The hydraulic ram of a lift table pushes back on its foot pin through a pair of equal members, one on each side of the pump drive. Design one of them.

Take the foot pin as datum, with x along the ram:

- Pin diameter 19.9 mm, to run in 20 mm bores; the unit tilts on it by about 3 degrees.
- The steel valve block's flat rear face is at x = 181 mm. It is 100 mm wide and reaches at least 47 mm above and below the ram axis.
- Across the table, the pedal hub ends 34 mm from the middle and the base lug begins at 47 mm. The member runs between them.
- A cross beam passes about 24 mm above the ram axis near the pin.
- The ram pushes with 47 kN at rated load, shared by the pair. Neither may yield or buckle at 1.5 times that.

The block can be welded. 4,000 pieces a year.

Each member is a short strut carrying 23.5 kN, or 35 kN in the overload case. The slot between hub and lug is 13 mm wide, so I use 10 mm S355 plate, set 1 mm from the hub and 2 mm from the lug.

The beam limits the height, and 40 mm leaves about 4 mm below it. The overload stress is then 35,000 / 400 = 88 MPa. For buckling sideways with both ends free to turn, Euler's formula gives about 210 kN, but the plate yields at 355 x 400 = 142 kN, so the bar is too short for it. Johnson's formula gives about 118 kN, 3.4 times the load.

The front end is cut square and butts on the valve block, so the thrust passes by contact and the weld mainly holds it in place. The rear end is a half circle of 20 mm radius round the pin. The force presses the pin toward the solid length of the bar, with 176 MPa on the bore at overload.

The outline is laser-cut. Both bores are reamed in line to 20 mm after welding, so that the pin passes freely.

The part in build123d (millimetres):

```python
"""Side bar."""

from build123d import *

BAR = 10
PIN = 20
BLOCK_AT = 181
SIDE_BAR_W = 40


def plate(shape, thickness, holes=()):
    """A flat piece about its middle plane; holes are (x, y, diameter)."""
    with BuildPart() as piece:
        with BuildSketch():
            add(shape)
            for x, y, d in holes:
                with Locations((x, y)):
                    Circle(d / 2, mode=Mode.SUBTRACT)
        extrude(amount=thickness / 2, both=True)
    return piece.part


with BuildSketch() as shape:
    Circle(SIDE_BAR_W / 2)
    Rectangle(BLOCK_AT, SIDE_BAR_W, align=(Align.MIN, Align.CENTER))

result = plate(shape.sketch, BAR, [(0, 0, PIN)])
```
